Background: in the side of a robot's wrist, one gear must pass rotation on to another 90 mm away without changing speed or direction. This is the gear between them.

- Both neighbours have 30 straight teeth of module 1.5, 10 mm wide, and their axes lie 45 mm to either side.
- It turns on a ball bearing of 10 × 26 × 8 mm with enlarged clearance, fixed on a pin. The bearing begins 1 mm behind the front plane of the neighbours' teeth and goes in from that side.
- The housing's pocket is 54 mm across and 12 mm deep; the teeth's front plane lies 1 mm below its rim.
- Torque 1.4 N·m at peak, up to 4,600 rpm, reversing, in grease.
- 400 a year.

A spacing of 45 mm with module 1.5 gives 30 teeth again, and a 48 mm tip diameter that clears the pocket's wall by 3 mm.

Each mesh pushes with 1.4 / 0.0225 = 62 N. The two pushes add up, so the bearing carries about 124 N, little for its size.

The gear is a plain ring, 10 mm wide like its neighbours. Its 25.98 mm bore grips the bearing's outer ring, so the ring can't creep under reversing load. The bearing's enlarged clearance makes up for that squeeze. The bore is 9 mm deep and ends at a 1 mm lip with a 22 mm hole, which sets the bearing's depth and stays clear of its inner ring.

Between tooth root and bore 7.6 mm of rim remains. The ring is turned, hobbed, case-hardened and ground in 16MnCr5.

The model, in build123d:

```python
"""Idler."""

import math
from typing import NamedTuple
from build123d import *

LEAD_IN = 0.5
KEY_PLAY = 0.03


def polar(r, angle, centre=(0, 0)):
    return centre[0] + r * math.cos(math.radians(angle)), centre[1] + r * math.sin(math.radians(angle))


def corners(width, height, centre=(0, 0)):
    return tuple((centre[0] + a * width / 2, centre[1] + b * height / 2) for a, b in ((-1, -1), (1, -1), (1, 1), (-1, 1)))


class Turned(NamedTuple):
    """Steps (diameter, z of its end) from z = start, the diameters that fit, and the funnel at the bore's far end."""
    outside: tuple
    inside: tuple = ()
    fits: tuple = ()
    start: float = 0
    funnel: float = LEAD_IN


class Teeth(NamedTuple):
    module: float
    count: int
    width: float


CHEEK_TEETH = Teeth(1.5, 30, 10)
IDLER = Turned(((48, 10),), ((25.98, 9), (22, 10)), (25.98,))  # an N6 seat for a 6000 with C3 clearance


def outline(points, radius=0):
    with BuildSketch() as sketch:
        Polygon(*points, align=None)
        if radius:
            fillet(sketch.vertices(), radius)
    return sketch.sketch


def step_points(steps, start, sign):
    """Corners (radius, z) of outside (sign 1) or inside (-1) steps, with a lead-in on each edge that stands out."""
    points, z = [], start
    for k, (d, end) in enumerate(steps):
        r = d / 2
        free = [j in (-1, len(steps)) or sign * (d - steps[j][0]) > 2 * LEAD_IN for j in (k - 1, k + 1)]
        points += [(r - sign * LEAD_IN, z), (r, z + LEAD_IN)] if free[0] else [(r, z)]
        points += [(r, end - LEAD_IN), (r - sign * LEAD_IN, end)] if free[1] else [(r, end)]
        z = end
    return points


def half_section(spec):
    inside = step_points(spec.inside, spec.start, -1) or [(0, spec.start), (0, spec.outside[-1][1])]
    if spec.inside:
        r, end = spec.inside[-1][0] / 2, spec.inside[-1][1]
        inside[-2:] = (r, end - spec.funnel), (r + spec.funnel, end)
    return step_points(spec.outside, spec.start, 1), inside


def turned(spec):
    outside, inside = half_section(spec)
    with BuildPart() as piece:
        revolve(Plane.XZ * outline(outside + inside[::-1]), Axis.Z)
    return piece.part


BACKLASH = 0.1


def half_tooth(module, count, r):
    """Half the angle that a 20 degree involute tooth takes at radius r."""
    def involute(radius):
        angle = math.acos(min(1, module * count / 2 * math.cos(math.radians(20)) / radius))
        return math.tan(angle) - angle

    return math.degrees((math.pi * module / 2 - BACKLASH) / (module * count) + involute(module * count / 2) - involute(r))


def tooth_gaps(teeth):
    m, count, _ = teeth
    radii = [m * (count / 2 + h) for h in (-1.25, -0.8, 0, 1.1)]
    with BuildSketch() as gap:
        with BuildLine():
            flanks = [[polar(r, 180 / count + side * (180 / count - half_tooth(m, count, r))) for r in radii] for side in (-1, 1)]
            for flank in flanks:
                Line(*flank[:2])
                ThreePointArc(*flank[1:])
            Line(flanks[0][0], flanks[1][0])
            Line(flanks[0][-1], flanks[1][-1])
        make_face()
    return [Rot(0, 0, 360 * k / count) * gap.face() for k in range(count)]


def keyway_reach(key):
    return key.shaft / 2 + key.height - key.sunk + 0.2


def keyway(key):
    return outline(corners(keyway_reach(key), key.width + KEY_PLAY, (keyway_reach(key) / 2, 0)))


spec = IDLER
teeth = CHEEK_TEETH
key = None

with BuildPart() as gear:
    add(turned(spec))
    extrude(tooth_gaps(teeth), teeth.width, dir=(0, 0, 1), mode=Mode.SUBTRACT)
    if key:
        extrude(keyway(key), spec.outside[-1][1], mode=Mode.SUBTRACT)

result = gear.part
```
